Mechanical end stops for a robot's elbow. One block sits on the forearm and swings between two on the upper arm. One design should serve all three places.

- The two mounting faces are parallel, 57 mm apart, and face each other. Block centres lie 135 mm from the elbow's axis.
- Each mounting lug is aluminium, 74 mm wide and reaching 152 mm from the axis.
- The forearm's block carries a buffer at each end: 30 mm in diameter, 15 mm long, with an M6 stud 6 mm long.
- A buffer must meet the other block squarely, halfway between the two mounting faces, when the block centres are 32° apart.
- The motor can push with 1,100 N m, so 8 kN at the buffer.
- 90 a year, in a damp booth.

At contact the two blocks are 32° apart, so each end face leans 16° and the buffer's middle lies on the line between them. That gives a block 61.8 mm long at its middle, longer outside than inside. It is sawn from 30 mm wide S355 bar with mitred ends.

The buffer's axis must be 28.5 mm up, half of 57 mm. A height of 45 mm covers the whole 30 mm pad and passes the opposite face with 12 mm to spare. Both ends are tapped M6, so the same block fits all three places.

8 kN at 28.5 mm height tips the block with 230 N m. Two M10 screws 21 mm apart take that with about 4.5 kN in the worse one, well under their preload. Their heads are sunk 10 mm, flush with the top. Zinc plating deals with the damp.

The model, in OpenSCAD:

```openscad
// Elbow stop.

$fn = 96;
eps = 0.01;

// The stop block
r = 135;
high = 45;
lean = 16;
screw = 10;
sink = 10;
pitch = 21;
pad_length = 15;
pad_z = 28.5;
stud = 6;
STOP_W = 30;

// Thread pitch and core hole of the stud, clearance and head of the cap screws
PITCH = 1;
CORE = 5;
CLEAR = screw + 1;
CAP_HEAD = 16;

// Half a stop block's length along its middle.
stop_half = r * tan(lean) - pad_length / 2 / cos(lean);

// A flat-ended hole from the work face downward.
module bore(d, depth) {
    translate([0, 0, -depth])
        cylinder(d = d, h = depth + eps);
}

// A blind thread, with its core hole and the drill's point.
module tapped(d, depth) {
    floor_z = depth + 3 * PITCH;
    rotate_extrude()
        polygon([
            [0, eps],
            [d / 2, eps],
            [d / 2, -depth],
            [CORE / 2, -depth],
            [CORE / 2, -floor_z],
            [0, -floor_z - 0.3 * CORE]
        ]);
}

// The block's ends are mitred, so that two blocks meet a buffer square.
module mitred_block() {
    inner = stop_half - STOP_W / 2 * tan(lean);
    outer = stop_half + STOP_W / 2 * tan(lean);
    linear_extrude(high)
        polygon([
            [r - STOP_W / 2, -inner],
            [r + STOP_W / 2, -outer],
            [r + STOP_W / 2, outer],
            [r - STOP_W / 2, inner]
        ]);
}

difference() {
    mitred_block();

    for (side = [-1, 1]) {
        translate([r, side * stop_half, pad_z])
            rotate([0, 90, side * (90 + lean)])
                tapped(stud, stud + 2);

        translate([r, side * pitch / 2, high]) {
            bore(CAP_HEAD + 2, sink);
            bore(CLEAR, high + eps);
        }
    }
}
```
